- Joins an electric cup gripper to a robot's tool flange.
- Datum: the flange face, z = 0, positive toward the gripper; X is the jaws' direction.
- Flange: ISO 9409-1-50-4-M6. Boss Ø63 h8, 13 mm long, with a Ø75 shoulder behind. M6 threads on Ø50 at 0°, 90°, 180° and 270°; Ø6 pin hole on the same circle at 135°.
- Gripper foot: 32 mm along X, 52 across, flat, with a Ø16 pilot 2 mm long. Its four M4 screws stand at x = ±11, y = ±21 and reach 8 mm beyond the foot. The gripper's body, 44 mm along X and 30 across, stands on the same plane. Foot and body each cover part of the flange's bolt circle.
- Gripper cover: Ø67.6 inside its collar, whose end stands at z = −5 and needs a stop.
- Load: up to 28 Nm if the gripper jams.
- Wet wiping, coffee and milk.
- 500 a year; the gripper must be replaceable.

Two bolt patterns overlap here, so the adapter goes on first and the gripper is screwed to it. The M6 heads must lie below the gripper's foot and body: they are 6 mm high in counterbores 6.5 mm deep. A 10 mm plate leaves 3.5 mm under them and also gives the M4 screws 8 mm of thread.

Most surfaces are round, so the piece is turned from 6061-T6, drilled and anodised against wet cleaning. A Ø16 bore centres the gripper. A pressed pin at 135° sets the jaws' angle.

The Ø63.05 skirt runs 12 mm over the flange's boss, 1 mm short of its shoulder, so the flat faces meet first. Outside, the Ø67 seat guides the cover, and a Ø70 rim at −5 mm stops it.

A jam of 28 Nm puts 28 / 0.0237 / 4 = 295 N of sideways load on each M4 screw, which the clamped faces take by friction.

The model, in CadQuery:

```python
"""Gripper adapter."""

import cadquery as cq

TOOL_ROLL = 45
LEAD_IN, EDGE = 0.5, 0.3
M3_CLEAR = 3.4
CLEARANCE = {2.5: 2.9, 3: M3_CLEAR, 4: 4.5, 6: 6.6}
ISO_BOSS_R = 31.5
ISO_BOLT_R = 25
ISO_BOLT = 6
ISO_PIN = 6
ISO_ANGLES = (45, 135, 225, 315)
ADAPTER_R, ADAPTER_SKIRT, ADAPTER_RIM = 35, 12, 7
ADAPTER, ADAPTER_SEAT_R, ADAPTER_SINK, ADAPTER_SINK_DEPTH = 10, 33.5, 11, 6.5
ADAPTER_BORE_R = ISO_BOSS_R + 0.025
FOOT_SCREW = 4
FOOT_SCREWS = [(x, y) for x in (-11, 11) for y in (-21, 21)]
FOOT_PILOT_R = 8

PIN_ANGLE = 90 + TOOL_ROLL
COVER_START = ADAPTER_RIM - ADAPTER_SKIRT

adapter_section = [
    (FOOT_PILOT_R, 0),
    (ADAPTER_BORE_R, 0),
    (ADAPTER_BORE_R, -ADAPTER_SKIRT),
    (ADAPTER_R, -ADAPTER_SKIRT),
    (ADAPTER_R, COVER_START),
    (ADAPTER_SEAT_R, COVER_START),
    (ADAPTER_SEAT_R, ADAPTER),
    (FOOT_PILOT_R, ADAPTER),
]

piece = (
    cq.Workplane("XZ")
    .polyline(adapter_section)
    .close()
    .revolve(360, (0, 0, 0), (0, 1, 0))
)
piece = piece.faces("<Z or >Z").edges().chamfer(LEAD_IN)
piece = piece.edges(cq.selectors.RadiusNthSelector(0)).edges("<Z").chamfer(EDGE)

piece = (
    piece.faces(">Z")
    .workplane(origin=(0, 0, ADAPTER))
    .polarArray(ISO_BOLT_R, PIN_ANGLE + ISO_ANGLES[0], 360, len(ISO_ANGLES))
    .cboreHole(CLEARANCE[ISO_BOLT], ADAPTER_SINK, ADAPTER_SINK_DEPTH)
)
piece = (
    piece.faces(">Z")
    .workplane(origin=(0, 0, ADAPTER))
    .polarArray(ISO_BOLT_R, PIN_ANGLE, 360, 1)
    .hole(ISO_PIN - 0.02)
)
piece = (
    piece.faces(">Z")
    .workplane(origin=(0, 0, ADAPTER))
    .pushPoints(FOOT_SCREWS)
    .hole(FOOT_SCREW)
)

result = piece
```
